In a toy excavator's bucket linkage, a link joins two pins 53 mm apart. At each pin, two small knuckle plates turn; your part is the body that connects all four knuckles.

Measured from the upper pin, along the line to the lower one:
- the knuckles' inner faces are 11 mm apart, and they are 3 mm thick;
- their slots, 4.2 × 3.05 mm and lengthwise, are centred at 8 mm and 45 mm, on the line between the pins.

A plunger eye, 8 mm in diameter and 10.4 mm long, turns on the upper pin between the knuckles and must stay free. The link is pushed with up to 40 N and pulled with about 10 N. It must not let the knuckles twist against each other. One per kit, 1,500 a year.

A flat plate lying between the knuckles keeps all four in step, so I use 3 mm MDF, laser-cut to suit their slots.

The plate is 11 mm wide, filling the gap, so its edges act as shoulders and hold the knuckles apart for the plunger eye. It is 43 mm long and stops 5 mm short of each pin's axis. The eye's radius is 4 mm, which leaves 1 mm of air. The ends are alike, so it can't be fitted the wrong way round.

Four tabs, 4 mm wide, sit 8 mm from the pins. At 40 N each knuckle passes on 20 N; through a 4 × 3 mm tab that is 1.7 MPa of shear, and the glued edge beside the tab takes a share. In the plate itself, 40 N over 33 mm² is only 1.2 MPa.

The part in FreeCAD (millimetres):

```python
"""Link."""

import FreeCAD as App
import Part
from FreeCAD import Vector

T = 3
TAB_LEAD = 0.4
STICK_GAP = 11
LINK_L = 53
LINK_END = 5
LINK_TAB_X = 8
LINK_TAB = 4


def tabs(length, places):
    """Tabs with a lead-in, each from the middle of its root toward an angle."""
    half = length / 2
    points = [(0, -half), (T - TAB_LEAD, -half), (T, TAB_LEAD - half), (T, half - TAB_LEAD), (T - TAB_LEAD, half), (0, half), (0, -half)]
    outline = Part.makePolygon([Vector(x, y, -T / 2) for x, y in points])
    tab = Part.Face(outline).extrude(Vector(0, 0, T))
    return [
        tab.transformed(App.Placement(Vector(x, y, 0), App.Rotation(Vector(0, 0, 1), angle)).toMatrix())
        for (x, y), angle in places
    ]


def both_sides(width, x=0):
    """Places of a tab on each side of a cross plate."""
    return [((x, side * width / 2), side * 90) for side in (-1, 1)]


link = Part.makeBox(LINK_L - 2 * LINK_END, STICK_GAP, T, Vector(LINK_END, -STICK_GAP / 2, -T / 2))
link = link.multiFuse(tabs(LINK_TAB, both_sides(STICK_GAP, LINK_TAB_X) + both_sides(STICK_GAP, LINK_L - LINK_TAB_X)))

result = link.removeSplitter()
Part.show(result)
```
